- Holds 16 L of crop spray under a drone, and carries its battery plate and pump. Total 24 kg, at up to 2.1 g.
- Datum: the ground under the drone's centre; y to the rear, z up, mm.
- Hangs from four M6 eye bolts, eyes at (±164, ±68, 256).
- Legs: 20 thick, rising from (±272, ±68, 17.5) and leaning inward 20°.
- Battery plate on top: M4 at x = ±91, y = −34.5 and 150.5, z = 275.
- Pump below: M4 at x = ±39, y = 168 and 213, z = 167.
- Flow meter behind: M4 at x = −99 and −59, z = 220.
- Six folded nozzles, 38 wide, lie underneath, one every 60° from +x. Their tops are at z = 167 at radius 105, and z = 195 at radius 154.
- Filler neck: 90 spigot. The body overhead reaches forward to y = −204.
- Suction fitting and level sensor: 24 holes, at the lowest point.
- No leaks at fixings. 300 a year.

A large hollow body with niches, at 300 a year, suits rotational moulding; a blow mould would cost too much. HDPE stands the chemicals. The wall is 3 mm, and the edges are rounded so that powder covers them evenly.

The neighbours shape the rest. Six niches, 52 mm wide, take the nozzles. Between them a sump goes down to z = 106, with both 24 mm holes in its floor, so little liquid is left. The upper sides step in to x = ±146 for the legs. A bay in the top takes the battery plate.

No fixing pierces the wall. Core pins in the mould leave 17 closed bosses, three of them spare, into which threaded inserts are set hot. Buttresses bring the four M6 bosses out to x = ±154, 10 mm from the eyes, so the bolts hardly bend.

The filler opening is centred at y = −256, in a spout that sweeps forward from the front, clear of the body overhead.

CAD program (CadQuery, mm):

```python
"""Tank."""

import math
import cadquery as cq

ARMS = 6
CUSHION_D = 35
SKID_Z = CUSHION_D / 2
LEG_Y = 68
SPLAY = 20
TANK_BRACKET_AT = 261
TANK_BRACKET_EAR = 20
TANK_WALL, TANK_ROUND, TANK_EDGE, TANK_BLEND = 3, 10, 5, 4
TANK_X, TANK_FRONT, TANK_REAR = 170, -187, 246
TANK_TOP, TANK_PARTING, TANK_BOTTOM, SUMP_BOTTOM = 310, 268, 167, 106
NICHE_R, NICHE_PEAK_R, NICHE_TOP, NICHE_W = 96, 164, 200, 52        # under each arm, for the folded nozzle
BAY_X, BAY_FRONT, BAY_FLOOR = 108, -130, 275
WAIST_X, WAIST_Y, WAIST_FLOOR = 146, 112, 238
SPOUT_Y, SPOUT_D, SPOUT_TOP, SPOUT_FLARE, SPOUT_ROUND, SPOUT_END = -256, 108, 312, 11, 8, -100
SPOUT_BLEND, TANK_BROW, NECK_FOOT_D = 20, 9, 99        # the spout sweeps into the front, and one rounded edge runs round the top of both
BEAD_X, BEAD_W, BEAD_FRONT, BEAD_FLOOR = 46, 26, -88, 269
NECK_SPIGOT_D = 90
FILLER_HOLE_D = NECK_SPIGOT_D + 0.2
BAY_INSERTS = [(x, -112) for x in (-91, 0, 91)]
PUMP_SCREWS = [(x, y) for x in (-39, 39) for y in (168, 213)]
METER_X, METER_Z, METER_SCREWS = -79, 220, (-20, 20)        # at the right, clear of the packs' way out
OUTLET_AT, SENSOR_AT, OUTLET_D = (40, 20), (-40, 20), 24
INSERT_D = {4: 8, 6: 12}
INSERT_L = {4: 10, 6: 17}
INSERT_WELL = 1
BUTTRESS_X, BUTTRESS_W, BUTTRESS_TOP = 154, 34, 274      # they bring the side inserts out to the eye bolts
BATTERY = (65, 205, 92)
BATTERY_Y = 58
STOP_T = 1.5
STOP_HOLE = 12
STOP_PLAY = 0.5
STOP_Y = BATTERY[1] / 2 + STOP_PLAY + STOP_T
STOP_SCREWS = [(x, STOP_HOLE) for x in (-91, 91)]
BATTERY_SCREWS = [(x, BATTERY_Y + way * (STOP_Y - y)) for x, y in STOP_SCREWS for way in (-1, 1)]


def sin(angle):
    return math.sin(math.radians(angle))


def cos(angle):
    return math.cos(math.radians(angle))


def tan(angle):
    return math.tan(math.radians(angle))


def polar(radius, angle):
    return (radius * cos(angle), radius * sin(angle))


def aim(point, direction):
    """The place of a piece whose z axis points along direction."""
    return cq.Location(cq.Plane(point, normal=direction))


def turn(angle):
    return cq.Location((0, 0, 0), (0, 0, 1), angle)


def level(z):
    return cq.Plane((0, 0, z))


def group(shapes):
    return cq.Workplane(obj=cq.Compound.makeCompound(shapes))


def copies(part, places):
    return group([part.val().moved(place) for place in places])


def behind(body, plane, inset=0):
    """The part of a body that lies behind a plane, which is first moved back by inset."""
    return body.cut(cq.Workplane(plane).workplane(offset=-inset).rect(4000, 4000).extrude(2000))


def grown(core, radius):
    """A solid made larger all round, with rounded edges."""
    shells = core.solids().val().shell([], radius).Shells()
    outer = max(shells, key=lambda shell: shell.BoundingBox().DiagonalLength)
    return cq.Workplane(obj=cq.Solid.makeSolid(outer))


def round_seams(body, parts, radius):
    """Rounds the edges of body that none of its parts had."""
    old = [edge for part in parts for edge in part.edges().vals()]
    known, lines = set(old), cq.Compound.makeCompound(old)
    seams = [edge for edge in body.edges().vals()
             if edge not in known and lines.distance(cq.Vertex.makeVertex(*edge.positionAt(0.5).toTuple())) > 0.005]
    return body.newObject(seams).fillet(radius)


def joined(body, tool, radius):
    return round_seams(body.union(tool), (body, tool), radius)


def carved(body, tool, radius):
    return round_seams(body.cut(tool), (body, tool), radius)


ARM_ANGLES = [360 / ARMS * k for k in range(ARMS)]


def faceted(faces, inset, radius):
    """The solid behind faces (point, outward direction), which are mirrored in x, less inset all over and with rounded edges."""
    solid = cq.Workplane().box(1200, 1200, 1200)
    for (x, y, z), (i, j, k) in faces:
        for side in (1, -1) if i else (1,):
            solid = behind(solid, cq.Plane((side * x, y, z), normal=(side * i, j, k)), inset + radius)
    return grown(solid, radius)


TANK_DRAFT = 0.03
TANK_OVERHEAD = TANK_TOP + 55       # body and spout are blended above their top, and then cut level
TANK_SIDES = [((TANK_X, 0), (1, 0)), ((0, TANK_FRONT), (0, -1)), ((0, TANK_REAR), (0, 1)), ((TANK_X, -140), (0.74, -0.67)), ((TANK_X, 188), (0.74, 0.67))]
TANK_BODY = [*(((x, y, TANK_PARTING), (i, j, way * TANK_DRAFT)) for (x, y), (i, j) in TANK_SIDES for way in (1, -1)),
             ((0, 0, TANK_OVERHEAD), (0, 0, 1)), ((0, 0, TANK_BOTTOM), (0, 0, -1)), ((106, 0, TANK_BOTTOM), (0.72, 0, -0.69)),
             ((TANK_X, 0, 287), (0.88, 0, 0.47)), ((0, TANK_FRONT, 277), (0, -0.8, 0.6))]
TANK_SUMP = [((0, 0, SUMP_BOTTOM), (0, 0, -1)), ((0, 0, TANK_BOTTOM + 45), (0, 0, 1)), ((128, 0, TANK_BOTTOM), (1, 0, -0.12)), ((0, 98, TANK_BOTTOM), (0, 1, -0.08)),
             ((0, -148, TANK_BOTTOM), (0, -1, -0.25)), ((*polar(138, -60), TANK_BOTTOM), (0.5, -0.87, -0.12)), ((*polar(138, 60), TANK_BOTTOM), (0.5, 0.87, -0.12))]
TANK_BAY = [((0, 0, BAY_FLOOR), (0, 0, -1)), ((0, 0, 400), (0, 0, 1)), ((BAY_X, 0, BAY_FLOOR), (1, 0, -0.1)), ((0, BAY_FRONT, BAY_FLOOR), (0, -1, -0.15)), ((0, 300, 0), (0, 1, 0))]
TANK_WAIST = [((0, 0, WAIST_FLOOR), (0, 0, -1)), ((0, 0, 400), (0, 0, 1)), ((0, WAIST_Y, WAIST_FLOOR), (0, 1, -0.1)), ((0, -WAIST_Y, WAIST_FLOOR), (0, -1, -0.1)), ((50, 0, 0), (1, 0, 0))]
TANK_BEAD = [((0, 0, BEAD_FLOOR), (0, 0, -1)), ((0, 0, 300), (0, 0, 1)), ((BEAD_W / 2 - 3, 0, BEAD_FLOOR), (1, 0, -0.6)), ((0, BEAD_FRONT, BEAD_FLOOR), (0, -1, -0.6)), ((0, 300, 0), (0, 1, 0))]
TANK_NICHE = [((0, 0, NICHE_TOP), (0, 0, 1)), ((0, 0, 0), (0, 0, -1)), ((0, NICHE_R, TANK_BOTTOM), (0, -1, 0.05)), ((0, NICHE_R, TANK_BOTTOM + 4), (0, -0.6, 0.8)),
              ((0, NICHE_PEAK_R, NICHE_TOP), (0, 1, 1)), ((NICHE_W / 2, NICHE_R, TANK_BOTTOM), (1, 0.1, 0.05))]
TANK_BUTTRESS = [((0, 20, 0), (0, 1, 0)), ((0, -6, 0), (0, -1, 0)), ((0, 0, WAIST_FLOOR - 14), (0, 0, -1)), ((0, 20, BUTTRESS_TOP), (0, 0.8, 0.6)), ((BUTTRESS_W / 2, 20, 0), (0.8, 0.6, 0))]
BUTTRESSES = [cq.Location((side * (BUTTRESS_X - 20), y, 0)) * turn(-side * 90) for side in (1, -1) for y in (-LEG_Y, LEG_Y)]
SPOUT_CHIN = cq.Plane((0, SPOUT_Y - SPOUT_D / 2, 288), (1, 0, 0), (0, -sin(40), -cos(40)))


def spout_form(inset):
    """A round-ended nose that flares toward the tank, and whose underside slopes back into it."""
    core, back = SPOUT_D / 2 - SPOUT_ROUND, SPOUT_END - SPOUT_ROUND - SPOUT_Y
    x, y = polar(core, -SPOUT_FLARE)
    wide = x + (back - y) * tan(SPOUT_FLARE)
    foot, top = TANK_BOTTOM + 25, SPOUT_TOP + 15
    spout = (
        cq.Workplane("XY", origin=(0, SPOUT_Y, foot))
        .moveTo(-x, y)
        .threePointArc((0, -core), (x, y))
        .lineTo(wide, back)
        .lineTo(-wide, back)
        .close()
        .extrude(top - foot)
    )
    return grown(behind(spout, SPOUT_CHIN, SPOUT_ROUND), SPOUT_ROUND - inset)


def tank_form(inset):
    """The tank as a solid, less inset all over: a body on a sump, with a bay for the packs, steps with buttresses for the legs, a spout, and niches for the nozzles."""
    form = joined(faceted(TANK_BODY, inset, TANK_ROUND - inset), spout_form(inset), SPOUT_BLEND + inset)
    form = behind(form, level(TANK_TOP - inset)).faces(">Z").edges().fillet(TANK_BROW - inset)

    neck_r = NECK_FOOT_D / 2 - inset
    form = form.union(cq.Workplane(obj=cq.Solid.makeCone(
        neck_r + TANK_BROW * tan(3), neck_r, TANK_BROW, cq.Vector(0, SPOUT_Y, SPOUT_TOP - inset - TANK_BROW), cq.Vector(0, 0, 1))))

    form = joined(form, faceted(TANK_SUMP, inset, TANK_ROUND - inset), TANK_BLEND + inset)
    form = carved(form, faceted(TANK_BAY, -inset, TANK_ROUND + inset), TANK_EDGE - inset)

    beads = copies(faceted(TANK_BEAD, -inset, 5 + inset), [cq.Location((side * BEAD_X, 0, 0)) for side in (1, -1)])
    form = carved(form, beads, TANK_BLEND - inset)

    waists = copies(faceted(TANK_WAIST, -inset, 6 + inset), [cq.Location((side * (WAIST_X + 50), 0, 0)) for side in (1, -1)])
    form = carved(form, waists, TANK_EDGE - inset)

    form = form.union(copies(faceted(TANK_BUTTRESS, inset, 6 - inset), BUTTRESSES))
    niches = copies(faceted(TANK_NICHE, -inset, 6 + inset), [turn(angle - 90) for angle in ARM_ANGLES])
    return carved(form, niches, TANK_BLEND - inset)


EYE_Z = SKID_Z + TANK_BRACKET_AT * cos(SPLAY) - TANK_BRACKET_EAR * sin(SPLAY)
REAR_LEAN = (0, 1, -TANK_DRAFT)
REAR_WALL = cq.Plane((METER_X, TANK_REAR - (TANK_PARTING - METER_Z) * TANK_DRAFT, METER_Z), (1, 0, 0), REAR_LEAN)
SIDE_INSERTS = [aim((side * BUTTRESS_X, y, EYE_Z), (side, 0, 0)) for side in (1, -1) for y in (-LEG_Y, LEG_Y)]
SMALL_INSERTS = [*(cq.Location((x, y, BAY_FLOOR)) for x, y in BATTERY_SCREWS + BAY_INSERTS), *(aim((x, y, TANK_BOTTOM), (0, 0, -1)) for x, y in PUMP_SCREWS),
                 *(cq.Location(REAR_WALL) * cq.Location((x, 0, 0)) for x in METER_SCREWS)]
INSERTS = [*((place, 6) for place in SIDE_INSERTS), *((place, 4) for place in SMALL_INSERTS)]


def insert_room(d, inset):
    """The mould's pin for an insert, and inset more all round: the powder melts over it into a closed boss."""
    radius, depth = INSERT_D[d] / 2 + inset, INSERT_L[d] + INSERT_WELL + inset
    room = cq.Workplane().circle(radius).extrude(-depth)
    return room.faces("<Z").edges().fillet(inset) if inset else room


def tank_skin(inset):
    rooms = group([insert_room(d, inset).solids().val().moved(place) for place, d in INSERTS])
    return tank_form(inset).cut(rooms)


tank = tank_skin(0).cut(tank_skin(TANK_WALL))
tank = tank.cut(cq.Workplane("XY", origin=(0, SPOUT_Y, SPOUT_TOP)).circle(FILLER_HOLE_D / 2).extrude(-TANK_WALL - 1))
tank = tank.cut(cq.Workplane(level(SUMP_BOTTOM)).pushPoints([OUTLET_AT, SENSOR_AT]).circle(OUTLET_D / 2).extrude(TANK_WALL + 1))

result = tank
```
